- Task: hold a small camera and its light hood on a rover's front wall, looking 24° down at the soil.
- Datum: wall face x 0, forward positive; rover's centreline y 0; screw line z 0.
- Wall: M4 threads at y −50 and y 100.
- Hood: 118 mm wide, 108 mm long, open below, centred on y 19. Its lower front edge is at x 203, z −20; its foot plane rises backwards at 24°. Two 3.4 mm holes in its 2.5 mm rear wall, 35 mm to each side and 7 mm above the foot plane.
- Camera: feet 44 mm above the foot plane, 55 mm behind the front edge, with 3.4 mm holes 20 mm to each side.
- Room: a lamp stands beyond y −43 from x 60 forward. Stay above z −40.
- Load: 0.3 kg in all, over rough ground.
- One a year.

With 0.3 kg about 180 mm from the wall, the moment is under 0.6 N m, so shape matters more than strength. One printed PA12 piece can hold the slope, the camera's stand and all screw points, with no angles to set by hand.

The base is a hollow wedge, as wide as the hood, with a 4 mm floor and sides and a 5 mm back. Its top is the 24° ramp that the hood stands on. Behind the ramp it is open upwards, which saves material and lets loose powder out.

Two ears beside the wedge take the M4 screws, where a driver reaches them past the hood. The one at y −50 must be tightened before the lamp is fitted in front of it.

The camera stands on an arch, 52 mm wide with 12 mm legs. Its screws go down into the legs. Two 12 mm blocks inside the hood's rear wall take the hood's screws from behind. These four holes are 2.3 mm pilots for thread-forming screws, so no inserts are needed.

The part in CadQuery (millimetres):

```python
"""Imager bracket, drawn in the rover's coordinates: the wall face is at x 300.2 and the screw line at z 225."""

import math

import cadquery as cq

CLEAR = {3: 3.4, 4: 4.5, 5: 5.5, 6: 6.6, 8: 9, 10: 10.1}
TAPPING_PILOT = 2.3
BOX_X = 300
LINING_T = 0.2
BAY_X = BOX_X + LINING_T
HOOD_AT, HOOD_TILT, HOOD_L, HOOD_W, HOOD_H, HOOD_WALL = (503, 19, 205), 24, 108, 118, 118, 2.5
BRACKET_SCREWS, HOOD_SCREWS, IMAGER_X, IMAGER_SCREWS = [(-50, 225), (100, 225)], (-35, 35), -55, (-20, 20)
UP = (True, True, False)


def hood_place():
    """At the hood's lower front edge; x looks forward and down."""
    tilt = math.radians(HOOD_TILT)
    return cq.Plane(
        origin=HOOD_AT,
        xDir=(math.cos(tilt), 0, -math.sin(tilt)),
        normal=(math.sin(tilt), 0, math.cos(tilt)),
    )


(x, y, z), hood = HOOD_AT, hood_place()
heel, y1 = hood.toWorldCoords((-HOOD_L, 0, 0)), y + HOOD_W / 2
toe = hood.toWorldCoords((-10, 0, 0))

bracket = (
    cq.Workplane("XZ", origin=(0, y1, 0))
    .polyline([(BAY_X, z), (toe.x, z), (toe.x, toe.z), (heel.x, heel.z), (heel.x - 20, z + 34), (BAY_X, z + 34)])
    .close()
    .extrude(HOOD_W)
)
pocket = (
    cq.Workplane("XZ", origin=(0, y1 - 4, 0))
    .polyline([(BAY_X + 5, z + 4), (heel.x + 70, z + 4), (heel.x - 2, heel.z - 5), (heel.x - 2, heel.z), (BAY_X + 5, heel.z)])
    .close()
    .extrude(HOOD_W - 8)
)
bracket = bracket.cut(pocket)

# ears, beside the hood
ears_y0, ears_y1 = BRACKET_SCREWS[0][0] - 8, BRACKET_SCREWS[1][0] + 8
ears = cq.Workplane("XY", origin=(BAY_X, ears_y0, z + 6)).box(5, ears_y1 - ears_y0, 28, centered=False)
wall_holes = cq.Workplane("YZ", origin=(BAY_X, 0, 0)).pushPoints(BRACKET_SCREWS).circle(CLEAR[4] / 2).extrude(5)
bracket = bracket.union(ears).cut(wall_holes)

imager_seat = cq.Workplane(hood).center(IMAGER_X, 0)
bracket = bracket.union(imager_seat.box(20, 52, HOOD_H / 2 - 15, centered=UP))
bracket = bracket.cut(imager_seat.box(20, 28, HOOD_H / 2 - 19, centered=UP))

hood_blocks = (
    cq.Workplane(hood)
    .pushPoints([(HOOD_WALL - HOOD_L + 6, v) for v in HOOD_SCREWS])
    .box(12, 12, 13, centered=UP)
)
hood_back = cq.Plane(
    origin=hood.toWorldCoords((HOOD_WALL - HOOD_L, 0, 7)),
    xDir=hood.yDir,
    normal=hood.xDir,
)
hood_holes = cq.Workplane(hood_back).pushPoints([(v, 0) for v in HOOD_SCREWS]).circle(TAPPING_PILOT / 2).extrude(12)
imager_holes = (
    cq.Workplane(hood)
    .workplane(offset=HOOD_H / 2 - 15)
    .pushPoints([(IMAGER_X, v) for v in IMAGER_SCREWS])
    .circle(TAPPING_PILOT / 2)
    .extrude(-10)
)
bracket = bracket.union(hood_blocks).cut(hood_holes).cut(imager_holes)

result = bracket
```
